Behind the phone in a gimbal's clamp is a shallow box with springs, rods and a sensor board in it. It needs closing, and the phone then lies against whatever closes it.

Work from the middle of the box's open rim, z up, x to the right as seen from the box's closed side. The box is 50 mm wide and 41 mm high. Two posts with 1.6 mm holes stand at x = ±19.5. The end walls are 2 mm thick, and 2.5 mm rods slide out through slots open to the rim, about 3 mm wide there: on the right at z = 15.8 and -9.6, on the left at z = 9.6 and -15.8. The rods' axes lie 2.6 mm below the rim.

The tilt axis is 1.8 mm above the rim, and the phone, 8.3 mm thick, should lie as close to it as we can get. Nothing may scratch the phone. 50,000 a year.

The phone's own centre is already beyond the tilt axis, and each millimetre of lid adds to what the motor must hold. So the lid is a flat plate only 1.6 mm thick, moulded in 30 % glass-filled nylon to stay stiff at that thickness. It covers the whole 50 by 41 mm rim.

Two countersunk 2 mm screws go into the posts. Their heads lie 0.15 mm below the surface, so the phone touches no metal. Bare glass-filled nylon would still miss that need, because its fibres can scratch the phone as it slides in. So a soft self-adhesive polyurethane film, 0.2 mm thick and 49 by 40 mm, is stuck over the face and the screw heads once the screws are in. The film sets the phone 0.2 mm further out: its back lies 1.6 + 0.2 = 1.8 mm above the rim, level with the tilt axis. Whoever opens the box must peel the film off and stick on a new one.

The slots in the end walls would leave gaps above the rods. Four small tabs, 2.7 mm wide and 1.25 mm high, drop into them and stop 0.1 mm short of the rods. They close the slots and complete the rods' guides without pinching them. Everything stands on one side of the plate, so a simple two-part mould does it.

The part in CadQuery (millimetres):

```python
"""Phone clamp lid. The origin lies on the tilt axis, 1.8 mm above the middle of the box's rim; y points to the phone."""

import cadquery as cq

BACK_W = 50
BACK_H = 41
BACK_REAR = -1.8
BACK_WALL = 1.6
ROD_Y = -4.4
ROD_ZS = (15.8, -9.6)
LID_SCREW_X = 19.5
PHONE_Y = BACK_REAR + BACK_WALL  # the lid's face; a 0.2 mm polyurethane film on it carries the phone

LID_SCREWS = [(0, x) for x in (-LID_SCREW_X, LID_SCREW_X)]


def rod_places():
    return [(side, side * z) for side in (1, -1) for z in ROD_ZS]


lid = (
    cq.Workplane("XZ", origin=(0, BACK_REAR, 0))
    .rect(BACK_W, BACK_H)
    .extrude(-BACK_WALL)
    .edges("|Y")
    .fillet(1)
)

rod_pads = (
    cq.Workplane("XZ", origin=(0, BACK_REAR, 0))
    .pushPoints([(side * (BACK_W / 2 - 1), z) for side, z in rod_places()])
    .rect(1.8, 2.7)
    .extrude(BACK_REAR - ROD_Y - 1.35)
)

# The seats of the 2 mm countersunk screws
result = (
    lid.union(rod_pads)
    .copyWorkplane(cq.Workplane("ZX", origin=(0, PHONE_Y, 0)))
    .pushPoints(LID_SCREWS)
    .cskHole(2.3, 4.3, 90)
)
```
